Owners take this frame off by hand to clear hair from a floor robot's roller; fitted, it keeps the roller in and rugs out. Heights are from the floor, x and y from the body's centre, nose toward −y. It fills an opening from x −90.3 to 84.3 and y 0 to 67.2 in a floor at z 10 to 12.5. A plate lies above, at z 12.5 to 14.5, with slots at the front edge at x −28 and 22, and rear slots at x −45.5 and 39.5 that end at y 64. The roller's axis is at y 27, z 19.5; its radius is 20.5, from x −74 to 68. Its loose bearing block, x −84.6 to −77, has its underside at z 13.5. At the other end its gear case starts at x 82, with its lower end rounded to a radius of 11.2 about the roller's axis; a boss on it, 17.6 across, reaches in to x 76.3. Two 1.2 mm wires cross at x −33.5 and 27.5, with legs at y 5.2 and 50.8. A rubber wiper 1.5 thick leans 18 degrees behind the roller. Door bars can press with 29 N. 50,000 a year.

The frame must spring open hundreds of times and slide over door bars, and ABS does both at low cost. Its mouth is 154 wide. The sole slopes down from z 10 to z 5.5 beside and behind it, which brings the suction close to the floor and gives bars a ramp: at the mouth's two ends when driving forward, and along the rear when reversing. The notch for the gear case, at x 76 to 84, cuts into the forward ramp, where bars rub. It starts at y 17.5, which leaves 1.4 mm of plastic; from y 15 it would leave only about 0.5 mm. The notch's front edge clears the case by 0.6 mm.

Two front hooks reach 2.4 mm over the body's floor. At the rear, two latches catch the plate with 0.85 mm barbs. Each is a strip about 1.3 thick and 6 wide, folded up and back over. The fold gives far more bending length than the floor's thickness would, so the plastic is strained little. Finger pads stand beside them.

A rib 0.05 mm under the bearing block holds it up, and a stop keeps it from sliding out. The mouth's rear wall leans 18 degrees for the wiper. The mould's lower half reaches up through windows to form the latches, so no slides are needed.

The part in build123d (millimetres):

```python
"""Guard."""

import math
from build123d import *

WALL, THIN, DRAFT = 2.5, 2.0, 0.6
SIDES = (1, -1)  # left, right
BELLY = 10
FLOOR = BELLY + WALL
ROLLER_X = -3
ROLLER_Y = 27
ROLLER_Z = 19.5
GUARD = (-90, 84, 0.3, 66.9)
MOUTH, MOUTH_TABS, MOUTH_RELIEF = (-80, 74, 8.3, 47), (21, 33), 2.6
LIP_LEAN = 18
LIP_TOP_Y = 48.6
GUARD_LOW = 5.5
WIRE_X = 30.5
WIRE_D = 1.2
WIRE_Y = (5.2, 50.8)
CLIP_X, CLIP_W, CLIP_Y, HOOK_X = 47.5, 17, (53, 65.6), 25
TUNNEL_X = (-80.6, 74)
WIRE_HEAD_D = 1.9
WIRE_SEAT = 11.6
CLIP_LEG = 64
CLIP_BARB = 0.85
BLOCK = 12
BLOCK_X = (-84.6, -77)


def lean(height, draft=DRAFT):
    """How far a drafted wall moves in over this height."""
    return height * math.tan(math.radians(draft))


def rect(x0, x1, y0, y1, r=0):
    with BuildSketch() as sketch:
        with Locations(((x0 + x1) / 2, (y0 + y1) / 2)):
            RectangleRounded(abs(x1 - x0), abs(y1 - y0), r) if r else Rectangle(abs(x1 - x0), abs(y1 - y0))
    return sketch.sketch


def disc(d, *places):
    with BuildSketch() as sketch:
        with Locations(*(places or [(0, 0)])):
            Circle(d / 2)
    return sketch.sketch


def outline(*points, r=0):
    """A closed outline; a pair of points is an arc through the first to the second; r rounds the corners."""
    edges, last = [], points[0]
    for point in (*points[1:], points[0]):
        if isinstance(point[0], tuple):
            edges.append(Edge.make_three_point_arc(last, *point))
            last = point[1]
        elif math.dist(point, last) > 1e-6:
            edges.append(Edge.make_line(last, point))
            last = point
    face = Face(Wire(edges))
    face = face if face.normal_at().Z > 0 else -face
    return Sketch([face.fillet_2d(r, face.vertices()) if r else face])


def drafted(sketch, z0, z1, draft=DRAFT, on=Plane.XY):
    """The outline at z0, extruded to z1 and narrowing on its way by the draft."""
    solids = []
    for face in sketch.faces():
        solid = Solid.extrude(face.moved(Pos(0, 0, z0)), (0, 0, z1 - z0))
        if draft:
            flanks = [f for f in solid.faces() if abs(f.normal_at().Z) < 0.5]
            solid = solid.draft(flanks, Plane((0, 0, z0), z_dir=(0, 0, z1 - z0)), draft)
        solids.append(solid.moved(on.location))
    return Part(solids)


def pad(sketch, z0, z1, draft=DRAFT, on=Plane.XY, mode=Mode.ADD):
    add(drafted(sketch, z0, z1, draft, on), mode=mode)


def pocket(sketch, mouth, floor, draft=DRAFT, on=Plane.XY):
    pad(sketch, mouth, floor, draft, on, Mode.SUBTRACT)


def holes(d, places, z0, z1, on=Plane.XY):
    pocket(disc(d, *places), z0, z1, 0, on)


ACROSS = Plane.YZ  # outlines (y, z), extruded along x


def guard_outline(grow=0):
    x0, x1, y0, y1 = GUARD[0] - grow, GUARD[1] + grow, GUARD[2] - grow, GUARD[3] + grow
    return outline((x0, y0 + 6), (x0 + 11, y0), (x1 - 4.5, y0), (x1, y0 + 3.5), (x1, y1), (x0, y1))


CLIPS = [(ROLLER_X + s * (CLIP_X - 5), s) for s in SIDES]  # middle of each spring arm, and the side of its finger pad


def guard_profile(lift=0):
    """All that lies above the guard's sole, seen from the side."""
    sole = [(-5, BELLY), (MOUTH[2], BELLY), (20, GUARD_LOW), (MOUTH[3] + 0.5, GUARD_LOW), (GUARD[3] + 0.5, BELLY), (75, BELLY)]
    return drafted(outline(*[(y, z + lift) for y, z in sole], (75, 40), (-5, 40)), -100, 100, 0, ACROSS)


def guard_mouth():
    """Its front wall falls back from the bristles, its rear wall leans like the lip."""
    x0, x1, front, _ = MOUTH
    rear = lambda z: (LIP_TOP_Y - lean(FLOOR - z, LIP_LEAN), z)
    section = outline((front, 4), rear(4), rear(FLOOR + 1), (front - 1.5, FLOOR + 1), (front, BELLY))
    tabs = drafted(rect(x0 - 1, x0 + 2, *MOUTH_TABS) + rect(x1 - 2, x1 + 1, *MOUTH_TABS), 4, GUARD_LOW + THIN)  # under the roller's ends
    return (drafted(section, -100, 100, 0, ACROSS) & drafted(rect(x0, x1, -10, 70), 4, FLOOR + 1, -DRAFT)) - tabs


def clip_windows():
    return Sketch() + [rect(ROLLER_X + s * CLIP_X - CLIP_W / 2, ROLLER_X + s * CLIP_X + CLIP_W / 2, *CLIP_Y) for s in SIDES]


def clip_width(x):
    return drafted(rect(x - 3.15, x + 3.15, 40, 80), 0, 35, 0.8)


top, catch = FLOOR - 0.05, FLOOR + THIN + 0.05
clip = outline((54.6, 9), (56, 9), (56.3, 25), ((59.3, 28), (62.3, 25)), (62.6, BELLY), (CLIP_LEG, BELLY), (CLIP_LEG, catch), (CLIP_LEG + CLIP_BARB, catch), (63.8, catch + 3), (63.6, 25), ((59.3, 29.3), (55, 25)))
wires = [(ROLLER_X + s * WIRE_X, y) for s in SIDES for y in WIRE_Y]
with BuildPart() as guard:
    pad(guard_outline(), top, 4)
    add(drafted(guard_outline(-THIN) - rect(MOUTH[0] - 1.8, MOUTH[1] + 1.8, -5, LIP_TOP_Y + 1.4) - disc(5.4, *wires), top, 4) & guard_profile(THIN), mode=Mode.SUBTRACT)
    pad(rect(BLOCK_X[0] - 1, MOUTH[0], ROLLER_Y - 1, ROLLER_Y + 1), 6, ROLLER_Z - BLOCK / 2 - 0.05)  # holds the bearing block up
    pad(rect(BLOCK_X[0] - 2, BLOCK_X[0] - 0.05, ROLLER_Y - 4, ROLLER_Y + 3), 6, ROLLER_Z - 1)  # and in
    add(guard_profile(), mode=Mode.INTERSECT)
    add(guard_mouth(), mode=Mode.SUBTRACT)
    pocket(rect(MOUTH[0] - MOUTH_RELIEF, MOUTH[0] + 0.1, MOUTH_TABS[1], MOUTH[3] - 2.5) + rect(MOUTH[1] - 0.1, MOUTH[1] + MOUTH_RELIEF, MOUTH_TABS[1], MOUTH[3] - 2.5), 4, GUARD_LOW + 0.8, 0)
    pad(Sketch() + [rect(x - 1.7, x + 1.7, y - 1.5, MOUTH[2], 0.6) for x, y in wires[::2]], BELLY, BELLY - 2)  # lugs round the wires' front legs
    add(drafted(rect(MOUTH[0] - 2, MOUTH[1] + 2, MOUTH[3] + 5.5, 70), 4, top, 0) - guard_profile(0.7), mode=Mode.SUBTRACT)  # step behind the lip
    pocket(rect(TUNNEL_X[1] + THIN, GUARD[1] + 1, ROLLER_Y - 9.5, ROLLER_Y + 12), top, GUARD_LOW + THIN + 0.4)  # room for the gear case; further forward it would thin the ramp
    pocket(clip_windows(), 4, top, 0)
    for x, s in CLIPS:  # spring latches with their finger pads
        add(drafted(clip, x - 4, x + 4, 0, ACROSS) & clip_width(x))
        pad(rect(ROLLER_X + s * CLIP_X - CLIP_W / 2 - 0.5, ROLLER_X + s * CLIP_X + CLIP_W / 2 + 0.5, 54.5, 56.1), 8, 9.6, 0)
        pad(rect(x + s * 3.4, x + s * 12.4, 58, CLIP_LEG) + rect(x, x + s * 4, 62.7, CLIP_LEG), BELLY, BELLY + 1.6, 0)
        pad(rect(ROLLER_X + s * HOOK_X - 5, ROLLER_X + s * HOOK_X + 5, -2.4, 2.6), top + 0.1, catch - 0.1, 0)  # front hooks
        pad(rect(ROLLER_X + s * HOOK_X - 5, ROLLER_X + s * HOOK_X + 5, GUARD[2], 2.6), top - 1, top + 0.1, 0)
    holes(WIRE_D + 0.1, wires, 4, top)
    holes(WIRE_HEAD_D + 0.6, wires, WIRE_SEAT, top)

result = guard.part
```
